An air cylinder's moving plate comes to rest against an adjustable stop on the housing. Design the stop's body; distances run from the housing's front face.

- The housing has an M4 thread, 12.8 mm deep.
- The plate stops with its face 9 mm in front of the housing, and the stop must be settable at least 4 mm further out.
- An M4 nut, 3.2 mm high and 7 mm across flats, locks it against the housing.
- A soft bumper takes the blow. It is a plug 5.2 mm across and 2.7 mm long, with a foot 6.2 mm across and 0.8 mm high, and must stand 1 mm proud.
- The peak load is about 330 N at every stroke, for 10 million strokes.
- Setting is by spanner, with the plate extended.
- 4,000 a year, for dry indoor use.

The 9 mm gap fixes the layout: 3.2 mm of nut, 0.6 mm free, a 4.2 mm head and 1 mm of bumper. Turning from 7 mm hexagon bar gives the spanner flats without milling, and they match the nut. Free-cutting steel suits the lathe; nickel plating stops rust.

The shank is 15 mm long. It enters the housing by 11.2 mm at the inner setting and by 6.2 mm when set 5 mm out. A neck of 3.1 mm lets the thread run out beneath the head.

The head has a pocket 5.6 mm across and 1.7 mm deep. An undercut of 6.2 mm at its floor, 0.9 mm high, catches the bumper's foot, so no glue is needed. Only 0.4 mm of wall is left there at the middle of each flat, but the blow goes into the 2.5 mm of solid steel beneath the pocket.

CAD program (CadQuery, mm):

```python
"""Stop bolt. Z = 0 is the underside of the head, 3.8 mm in front of the housing's face at the inner setting; +Z runs into the housing."""

import math
import cadquery as cq

CHAMFER = 0.3
STOP_THREAD = 4
STOP_AF = 7
STOP_HEAD_H = 4.2
STOP_SHANK_L = 15
STOP_NECK_D, STOP_NECK_L = 3.1, 1.1
POCKET_D, POCKET_DEPTH = 5.6, 1.7
FOOT_D = 6.2
UNDERCUT_W = 0.9


def round_piece(points):
    """Round piece from (diameter, z) points."""
    return (
        cq.Workplane("XZ")
        .polyline([(d / 2, z) for d, z in points])
        .close()
        .revolve(360, (0, 0, 0), (0, 1, 0))
    )


def hexagon_chamfer(across_flats):
    """Diameter over a hexagon's corners, and the height of their 30 degree chamfer."""
    corners = across_flats / math.cos(math.radians(30))
    return corners, (corners - across_flats) / 2 * math.tan(math.radians(30))


def hexagon_envelope(across_flats, z0, z1):
    corners, drop = hexagon_chamfer(across_flats)
    wide = 2 * corners - across_flats
    return round_piece([(0, z0), (across_flats, z0), (wide, z0 + 2 * drop), (wide, z1 - 2 * drop), (across_flats, z1), (0, z1)])


head = (
    cq.Workplane("XY", origin=(0, 0, -STOP_HEAD_H))
    .polygon(6, hexagon_chamfer(STOP_AF)[0])
    .extrude(STOP_HEAD_H)
    .intersect(hexagon_envelope(STOP_AF, -STOP_HEAD_H, 0))
)

ramp = (STOP_THREAD - STOP_NECK_D) / 2
shank = round_piece([
    (0, 0), (STOP_NECK_D, 0), (STOP_NECK_D, STOP_NECK_L), (STOP_THREAD, STOP_NECK_L),
    (STOP_THREAD, STOP_SHANK_L - ramp), (STOP_NECK_D, STOP_SHANK_L), (0, STOP_SHANK_L)])

# Pocket with a lead-in at its mouth and an undercut at its floor
floor = POCKET_DEPTH - STOP_HEAD_H
pocket = round_piece([
    (0, -STOP_HEAD_H), (POCKET_D + 2 * CHAMFER, -STOP_HEAD_H), (POCKET_D, CHAMFER - STOP_HEAD_H),
    (POCKET_D, floor - UNDERCUT_W), (FOOT_D, floor - UNDERCUT_W), (FOOT_D, floor), (0, floor)])

result = head.union(shank).cut(pocket)
```
